In each leg of a small walking robot, a thin rod joins two bought ball links and keeps the leg nearly upright. The ball centres must be 43 mm apart and adjustable by a few tenths, so that all the legs match. Each link has a self-locking M2 thread in nylon that begins 9 mm from its ball's centre and ends 3.4 mm from it. The rod is pushed and pulled with up to 15 N, and 60 are needed a year.

A straight wire is enough, and stainless steel needs no coating. I cut 1.8 mm wire to 35 mm and roll an M2 thread, 6 mm long, on each end. Rolling raises the crests to 2 mm from thinner wire, so nothing has to be turned down.

At 43 mm between centres each end stops 4 mm from its ball. Five millimetres of thread are then in the nylon, and 0.6 mm is left before the hole's bottom. Both threads are right-handed, so the length is set by turning one link while it is off its ball: half a turn is 0.2 mm.

Buckling is no concern. For 1.8 mm steel over 43 mm the limit is about 500 N, against 15.

The model, in build123d:

```python
"""Guide rod. Wire along z, with M2 rolled on both ends."""

from build123d import *

ROD_SEAT = 4
ROD = 43
ROD_WIRE, ROD_LENGTH, ROD_THREAD = 1.8, ROD - 2 * ROD_SEAT, 6


def turned(profile):
    """A solid of revolution about z, through points (radius, z)."""
    with BuildPart() as part:
        with BuildSketch(Plane.XZ):
            Polygon(*profile, align=None)
        revolve(axis=Axis.Z)
    return part.part


wire = ROD_WIRE / 2

result = turned([(0, 0), (1, 0), (1, ROD_THREAD), (wire, ROD_THREAD), (wire, ROD_LENGTH - ROD_THREAD), (1, ROD_LENGTH - ROD_THREAD), (1, ROD_LENGTH), (0, ROD_LENGTH)])
```
